Design the cover for the upper end of a robot's lifting shaft. Take as datum the point where the shaft's axis meets the collar below, with x forward. The collar's face falls 0.094 mm per mm forward; its outline joins a 52 mm radius about the axis to a 31 mm radius centred 65 mm behind. It holds M3 inserts at (−91.5, 0), (−41, ±36.2) and (25, ±40.5).

The 25 mm shaft rises to 329 mm in normal use, 337 mm against its stop and 348 mm if the stop's rubber is crushed flat. A 43 mm ring near its end comes up to 343 mm. Keep the cover low, since cell roofs are close. It swings with the arm in dry halls and gets bumped; 600 are needed yearly.

The shaft's worst height, 348 mm, sets the length, and low moving mass asks for plastic. I choose PC-ABS, injection moulded as one deep cup with a general wall of 3.2 mm.

The roof is level, 353 mm above the datum, and that is the height a cell's roof must clear. Its inside lies 3.2 mm lower, at 349.8 mm, so 1.8 mm is left even with the rubber crushed. In normal use there are 21 mm. A roof that fell forward by 0.14 mm per mm would have to rise to 365 mm at the rear to clear the shaft's front edge by 1 mm. The cover is to be low, and nothing in the brief needs a slope that costs these 12 mm.

A cup this deep must slide off its core, so the sides have 0.65° of draft, which costs under 4 mm a side over the height. The foot flares out by 8 mm to meet the collar. That flare gives room for five screw wells, 6 mm wide for 5.5 mm heads. They open upward and outward, so no slides are needed. In wells 6.6 mm wide the drafted back would end up to 0.17 mm behind the skin above it, and this lip would catch in the mould; at 6 mm the back ends 0.1 mm in front of that skin. Each head bears on 3.5 mm of plastic. The top edge is rounded to 8 mm, and the front has a panel sunk by 1.1 mm, which runs on over the roof.

CAD program (CadQuery, mm):

```python
"""Tower."""

import math
import cadquery as cq

DRAFT = math.tan(math.radians(1.1))  # of the screw holes
CLEAR = {3: 3.4, 4: 4.5, 5: 5.5, 6: 6.6, 8: 9, 10: 11}  # ISO 273 medium
COLLAR_R = 52
COLLAR_BACK = -65
COLLAR_BACK_R = 31
COLLAR_SLOPE = -0.094
TOWER_FLARE, TOWER_TOP, TOWER_ROUND, TOWER_WALL, TOWER_STEP = 8, 353, 8, 3.2, 1.1
TOWER_DRAFT = math.tan(math.radians(0.65))
TOWER_PANEL = [(-21, 380), (-15, 115), (-10, 84), (7, 66), (23, 56), (46, 44)]  # x, z of the sunk front's edge
TOWER_SCREWS = [(-91.5, 0), (-41, 36.2), (-41, -36.2), (25, 40.5), (25, -40.5)]
TOWER_WELL, TOWER_SEAT = 6, 3.5  # at 6.6 the wells' backs would lie behind the skin above them


def polar(r, angle, x=0, y=0):
    return x + r * math.cos(math.radians(angle)), y + r * math.sin(math.radians(angle))


def arc_span(x, y, r, start, end):
    return lambda t: cq.Vector(*polar(r, start + (end - start) * t, x, y))


def line_span(p, q):
    return lambda t: p + (q - p) * t


def egg(back, nose, inset=0):
    """Two circles (x, r) on the x axis, joined by straight sides that touch both."""
    lean = math.degrees(math.asin((back[1] - nose[1]) / (nose[0] - back[0])))
    rear = arc_span(back[0], 0, back[1] - inset, 90 - lean, 270 + lean)
    front = arc_span(nose[0], 0, nose[1] - inset, lean - 90, 90 - lean)
    return [rear, line_span(rear(1), front(0)), front, line_span(front(1), rear(0))]


def lifted(ring, z):
    """The ring at height z, a number or a function of x and y."""
    def lift(span):
        def at(t):
            p = span(t)
            return cq.Vector(p.x, p.y, z(p.x, p.y) if callable(z) else z)
        return at
    return [lift(span) for span in ring]


def ring_wire(ring, steps=8):
    def ways(span):
        return [(span(t + 1e-5) - span(t - 1e-5)) * (1 / (2e-5 * steps)) for t in (0, 1)]
    return cq.Wire.assembleEdges([
        cq.Edge.makeSpline(
            [span(k / steps) for k in range(steps + 1)],
            tangents=ways(span),
            parameters=[float(k) for k in range(steps + 1)],
            scale=False,
        )
        for span in ring
    ])


def lofted(*bands, steps=8):
    """A solid through rings, flat at both ends. Each band goes on from the last ring: straight to one ring, or smoothly through a tuple of them."""
    last = ring_wire(bands[0], steps)
    faces = [cq.Face.makeFromWires(last, [])]
    for band in bands[1:]:
        wires = [last, *(ring_wire(ring, steps) for ring in (band if isinstance(band, tuple) else [band]))]
        loft = cq.Solid.makeLoft(wires, len(wires) == 2)
        faces += [face for face in loft.Faces() if face.geomType() != "PLANE"]
        last = wires[-1]
    faces.append(cq.Face.makeFromWires(last, []))
    return cq.Solid.makeSolid(cq.Shell.makeShell(faces))


def drafted_post(x, y, r, z0, z1):
    """A round boss that has the radius r at its free end z1, and grows toward its root z0."""
    low, high = sorted((z0, z1))
    radii = [r + abs(z - z1) * DRAFT for z in (low, high)]
    return cq.Solid.makeCone(*radii, high - low, cq.Vector(x, y, low), cq.Vector(0, 0, 1))


def drafted_block(x, y, size, r, z0, z1, draft=DRAFT):
    """The same for a pad with round corners."""
    def outline(z):
        grow = abs(z - z1) * draft
        return (
            cq.Sketch()
            .rect(size[0] + 2 * grow, size[1] + 2 * grow)
            .vertices()
            .fillet(min(r, min(size) / 2 - 0.2) + grow)
            .reset()
            .moved(cq.Location(cq.Vector(x, y, z)))
        )
    return cq.Workplane("XY").placeSketch(outline(z0), outline(z1)).loft(ruled=True)


def collar_ring(inset):
    return egg((COLLAR_BACK, COLLAR_BACK_R), (0, COLLAR_R), inset)


def tower_body(inset):
    """The tower's skin, or a smaller one: foot, flare, shaft and rounded top."""
    def foot(more, z):
        return lifted(collar_ring(inset + more), lambda x, y: COLLAR_SLOPE * x + z)

    def head(more, z):
        return lifted(collar_ring(inset + TOWER_FLARE + (TOWER_TOP - 30) * TOWER_DRAFT + more), TOWER_TOP + z)

    r = TOWER_ROUND - inset
    turn = tuple(head(r * (1 - math.cos(a)), r * math.sin(a) - TOWER_ROUND) for a in map(math.radians, (25, 50, 70, 86)))
    return lofted(foot(0.3, 0), foot(0.5, 2), (foot(4.5, 5.5), foot(7.2, 12), foot(TOWER_FLARE, 24)), head(0, -TOWER_ROUND), turn)


def tower_outside():
    sunk = (
        cq.Workplane("XZ")
        .moveTo(*TOWER_PANEL[0])
        .lineTo(*TOWER_PANEL[1])
        .spline(TOWER_PANEL[2:], tangents=[(0.03, -1), (1, -0.5)], includeCurrent=True)
        .lineTo(TOWER_PANEL[-1][0], TOWER_PANEL[0][1])
        .close()
        .extrude(COLLAR_R, both=True)
        .cut(cq.Workplane(obj=tower_body(TOWER_STEP)))
    )
    return cq.Workplane(obj=tower_body(0)).cut(sunk)


MOULD_DRAFT = math.tan(math.radians(1))


def screw_well(x, y, outward, width, z0, z1):
    """A slot with a round end about the screw at x, y; it opens outward and grows from its floor z1 toward z0."""
    return (
        drafted_block(6, 0, (width + 12, width), width / 2, z0, z1, MOULD_DRAFT)
        .rotate((0, 0, 0), (0, 0, 1), outward)
        .translate((x, y, 0))
    )


def outward_angle(ring, x, y, steps=200):
    p = min((span(k / steps) for span in ring for k in range(steps + 1)), key=lambda p: math.hypot(p.x - x, p.y - y))
    return math.degrees(math.atan2(p.y - y, p.x - x))


def tower_wells():
    return [(x, y, outward_angle(collar_ring(0), x, y), COLLAR_SLOPE * x + TOWER_SEAT) for x, y in TOWER_SCREWS]


def tower_room():
    room = cq.Workplane(obj=tower_body(TOWER_WALL))
    for x, y, outward, z in tower_wells():
        room = room.cut(screw_well(x, y, outward, TOWER_WELL + 3.4, z + 30, z - TOWER_SEAT - 3))
    return room


tower = tower_outside().cut(tower_room())
for x, y, outward, z in tower_wells():
    tower = tower.cut(screw_well(x, y, outward, TOWER_WELL, z + 22, z))
    tower = tower.cut(cq.Workplane(obj=drafted_post(x, y, CLEAR[3] / 2, z + 1, z - TOWER_SEAT - 1)))

result = tower
```
